We need the joint piece between a turning gear and a shaft that swings while it is driven, inside the gear case of a pool floor cleaner.

The gear is acetal and has a hexagon socket, 10.4 mm across flats near its mouth and 10.2 mm at the bottom, 8.5 mm deep, with a flared mouth. Take the swing centre as origin, with the shaft leading away toward −x: the mouth is at −4.5 and the bottom at +4. The shaft ends in a 4.5 mm steel hexagon, which runs from a 6 mm round shoulder at −11 to +3.

The shaft swings 3.1° to one side about the origin, twice a minute, while turning at 113 rpm with up to 0.11 N m. Water is the only lubricant. The piece is laid in the socket first and the shaft pushed in afterwards. Shaft and gear each have 0.2 mm of end play either way. Yearly number: 150,000.

A crowned hexagon does the work of a universal joint in one moulded piece. It is 10 mm across flats at the swing centre and falls to 9.2 mm at 3.2 mm to either side. That slope is 7°, more than twice the 3.1° swing, so the flats roll in the socket and do not jam. At the centre there is 0.3 mm of play.

Acetal slides well in water and takes the small torque easily. Against the gear's acetal it wears faster than against another plastic, but it slides only while the shaft is swung, and then by 0.3 mm to either side in each turn.

A round neck, 8.8 mm at its end, reaches back to −11 and is drawn to meet the shaft's shoulder with the crown on the swing centre. Pushing the shaft in drives the piece to the socket's bottom first, though, and the end play is too small for the shoulder to catch up, so the crown stays 0.8 mm beyond the centre. The joint bears that: the swing shifts the crown only 0.8 × sin 3.1° = 0.04 mm sideways, and the end face needs 5.3 × sin 3.1° = 0.29 mm to tilt at the bottom, where the end play of shaft and gear gives 0.4 mm. The neck also lengthens the grip on the shaft.

The hexagon bore is 4.45 mm across flats for a light press, with a lead-in at the neck, because the shaft is pushed in blind. The mould parts at the crown, the widest section, so neither half has an undercut.

The model, in FreeCAD:

```python
"""Ball end."""

import math

import FreeCAD as App
import Part
from FreeCAD import Vector

DRAFT = 0.6  # degrees, on the neck; the hexagon bore is straight
LEAN = math.tan(math.radians(DRAFT))
LEAD_IN, PRESS = 0.3, 0.05  # chamfer and interference of the pressed fits
HEX_AF = 4.5
BALL_AF = 10
BALL_NECK = 11


def polar(radius, degrees):
    return radius * math.cos(math.radians(degrees)), radius * math.sin(math.radians(degrees))


def post(at, d, root, tip, lean=LEAN):
    """An upright round that has this diameter at its tip and grows toward its root."""
    height = abs(tip - root)
    return Part.makeCone(d / 2 + height * lean, d / 2, height, Vector(*at, root), Vector(0, 0, tip - root))


def hexagon(across_flats, z):
    points = [Vector(*polar(across_flats / math.sqrt(3), 60 * k), z) for k in range(6)]
    return Part.makePolygon(points + points[:1])


def hexagon_bore(mouth, end):
    """A light press fit on a shaft's hexagon, with a lead-in at the mouth, which is drawn to meet the shaft's shoulder."""
    size = HEX_AF - PRESS
    return Part.makeLoft([hexagon(size + 2 * LEAD_IN, mouth), hexagon(size, mouth + math.copysign(LEAD_IN, end - mouth)), hexagon(size, end)], True, True)


def make_ball_end():
    """A crowned hexagon about its own middle, which lets the steering shaft swing while it is driven. z is the brief's x."""
    ball = Part.makeLoft([hexagon(BALL_AF - 0.8, -3.2), hexagon(BALL_AF, 0), hexagon(BALL_AF - 0.8, 3.2)], True, True)
    ball = ball.fuse(post((0, 0), 8.8, -3.2, -BALL_NECK))
    return ball.cut(hexagon_bore(-BALL_NECK, 4))


result = make_ball_end()
Part.show(result)
```
